- Leads grit from the floor up to a hopper, behind the turning brush of a floor scrubber.
- Datum: the brush's axis. The brush is 74 mm across and 433 mm long; its axis runs 35 mm above the floor when new, and 31 mm when worn.
- The hood holds this part in a groove 437 mm long, closed by a plate at each end. The groove is a 3.8 mm round bore, 37.5 mm behind and 20 mm below the axis. A 2 mm slot leaves it forward and down, 41° below the horizontal.
- It must not rub on the tufts, and must tolerate the floor at either brush height.
- Water, detergent and sharp grit.
- The user changes it by hand, from one end.
- 2,000 a year, plus spares.

The brush sinks 4 mm as it wears, so an edge that starts close to the floor must later bend on it. That calls for rubber, and EPDM stands water and detergent. The section is the same along its length, so it is extruded and cut to 436 mm, 1 mm less than the groove.

A 3.6 mm bead fills the round bore with 0.2 mm of play, and slides out endways without a tool. From it a tongue 1.8 mm thick reaches 20.5 mm from the bead's centre. With a new brush its lower edge is 0.9 mm above the floor. With a worn one it would lie 3.1 mm below, so it bends up, toward the brush, and wipes. The worn tufts are 4 mm shorter by then, and still clear the bent tongue by about 2 mm.

At its nearest the tongue passes 1.8 mm from the tufts: close enough for them to sweep grit along it, without rubbing.

The part in build123d (millimetres):

```python
"""Pickup lip, placed as in the machine with the brush raised: the brush's axis runs along x at y = -114, z = 61; -y is forward, z is up."""

from math import cos, radians, sin, tan
from build123d import *

def polar(r, angle, centre=(0, 0)):
    return (centre[0] + r * cos(radians(angle)), centre[1] + r * sin(radians(angle)))


ROLLER_Y = -114
ROLLER_Z = 61
HOOD_X = (-223, 214)
HOOD_R = 39
RAMP, LIP_BOSS, LIP_BEAD, LIP, LIP_ANGLE = (-28, 7), 7, 3.6, (20.5, 1.8), 221  # RAMP[0] is the bead's angle about the brush's axis, LIP_BOSS the hood's boss round the groove, LIP the tongue's length and thickness


def at_x(x):
    return Plane.YZ.offset(x)


def outline(*corners):
    """A face from its corners (u, v) or (u, v, radius)."""
    points, edges, ends = [Vector(c[0], c[1]) for c in corners], [], []
    for k, (p, c) in enumerate(zip(points, corners)):
        back, on = (points[k - 1] - p).normalized(), (points[(k + 1) % len(points)] - p).normalized()
        half, r = radians(back.get_angle(on)) / 2, c[2] if len(c) > 2 else 0
        ends.append((p + back * (r / tan(half)), p + on * (r / tan(half)), p + (back + on).normalized() * (r / sin(half) - r), r))
    for k, (a, b, middle, r) in enumerate(ends):
        if (a - ends[k - 1][1]).length > 1e-6:
            edges.append(Edge.make_line(ends[k - 1][1], a))
        if r:
            edges.append(Edge.make_three_point_arc(a, middle, b))
    face = Face(Wire(edges))
    return face if face.normal_at().Z > 0 else -face


def rect(u0, u1, v0, v1, r=0, r1=None):
    """A rectangle with corner radius r at v0 and r1 at v1."""
    r1 = r if r1 is None else r1
    return outline((u0, v0, r), (u1, v0, r), (u1, v1, r1), (u0, v1, r1))


def disc(d, at=(0, 0)):
    return Face(Wire([Edge.make_circle(d / 2, Plane((*at, 0)))]))


LIP_AT, LIP_X = polar(HOOD_R + LIP_BOSS / 2, RAMP[0], (ROLLER_Y, ROLLER_Z)), (HOOD_X[0] + 0.5, HOOD_X[1] - 0.5)


def lip_section(play=0):
    (length, t), place = LIP, Pos(*LIP_AT) * Rot(0, 0, LIP_ANGLE)
    return (place * (disc(LIP_BEAD + play) + rect(0, length, -(t + play) / 2, (t + play) / 2))).face()


with BuildPart() as lip:
    extrude(at_x(LIP_X[0]) * lip_section(), LIP_X[1] - LIP_X[0], dir=(1, 0, 0))

result = lip.part
```
